The end of a relay coil's 0.11 mm wire must be joined to a terminal through a small conductor fixed in the bobbin's flange. The flange is 1.2 mm thick there, with a further 0.6 mm free in front of it before the winding begins. A slit 0.54 wide runs 1.4 down from the floor of a notch 3.6 high. The terminal's fork, with a slot 0.8 wide, slides over the piece from the front, 2.4 above the notch's floor, and is soldered. The wire is wrapped and soldered at the rear, where 2.5 mm is free behind the flange. It carries 50 mA, must survive winding and soldering without working loose, and is needed 1,000,000 times a year.

A flat blank is enough: C260 brass, 0.6 mm thick, which solders well and can be staked. It is 0.06 mm thicker than its slit, so it holds by itself until it is fixed.

It goes in from the rear until a head 0.7 mm deep meets the flange. Then the part that shows through the slit is pushed 0.3 mm sideways, half its thickness, so it can't pull back out. This stake ends 0.2 mm short of the winding.

The upper part stands free in the notch for its full 3.6 mm, so the fork finds it at any likely height. The wire's post, 1.6 mm long and 0.8 mm high, points to the rear. It ends 2.3 mm behind the flange, inside the free room, and nothing stands in the way of the wire during winding.

The part in OpenSCAD (millimetres):

```openscad
/*
Bobbin tag. The root goes into the flange up to its head, and is staked. The post for the wire's end points rearward, so nothing stands in the winding's way.

Origin on the flange's rear face, at the bottom of the slit, 1.4 below the notch's floor; y points forward, to the winding, and z up.
Names that end in _Z are heights in the relay, above the tips of its blades.
*/

$fn = 96;

CORNER_R = 0.3;
SEAT_PLAY = 0.2;
FLANGE_T = 1.8;
NOTCH_BOTTOM_Z = 19.4;
NOTCH_TOP_Z = 23;
TAG_T = 0.6;
TAG_Z = 18;
TAG_HEAD = 0.7;
TAG_POST_L = 1.6;
TAG_POST_H = 0.8;
TAG_STAKE = 0.3;
TAG_RECESS = 0.6;
staked = true;
eps = 0.01;

height = NOTCH_TOP_Z - TAG_Z;
front = FLANGE_T - SEAT_PLAY;
post_z = NOTCH_BOTTOM_Z - TAG_Z;
outline = [
    [0, 0],
    [front, 0],
    [front, height],
    [-TAG_HEAD, height],
    [-TAG_HEAD, post_z + TAG_POST_H],
    [-TAG_HEAD - TAG_POST_L, post_z + TAG_POST_H],
    [-TAG_HEAD - TAG_POST_L, post_z],
    [-TAG_HEAD, post_z],
    [-TAG_HEAD, -TAG_T],
    [0, -TAG_T],
];

function unit(v) = v / norm(v);

// Arc in the square corner p, between the directions u and v of its sides
function fillet(p, u, v, r) = [
    for (a = [0 : 360 / $fn : 90])
        p + r * (u * (1 - sin(a)) + v * (1 - cos(a)))
];

module profile() {
    n = len(outline);
    polygon([
        for (i = [0 : n - 1])
            let (
                p = outline[i],
                u = unit(outline[(i + n - 1) % n] - p),
                v = unit(outline[(i + 1) % n] - p),
                rounded = p[0] < -0.01 || p[1] > 0.01
            )
            each (rounded ? fillet(p, u, v, CORNER_R) : [p])
    ]);
}

module blank() {
    rotate([90, 0, 90])
        linear_extrude(TAG_T, center = true)
            profile();
}

module tag() {
    stake_w = TAG_RECESS - SEAT_PLAY;
    difference() {
        union() {
            blank();
            if (staked)
                translate([TAG_T / 2 - eps, FLANGE_T - TAG_RECESS, 0])
                    cube([TAG_STAKE + eps, stake_w, post_z]);
        }
        if (staked)
            translate([-TAG_T / 2 - eps, FLANGE_T - TAG_RECESS, -eps])
                cube([TAG_STAKE + eps, stake_w + eps, post_z + eps]);
    }
}

tag();
```
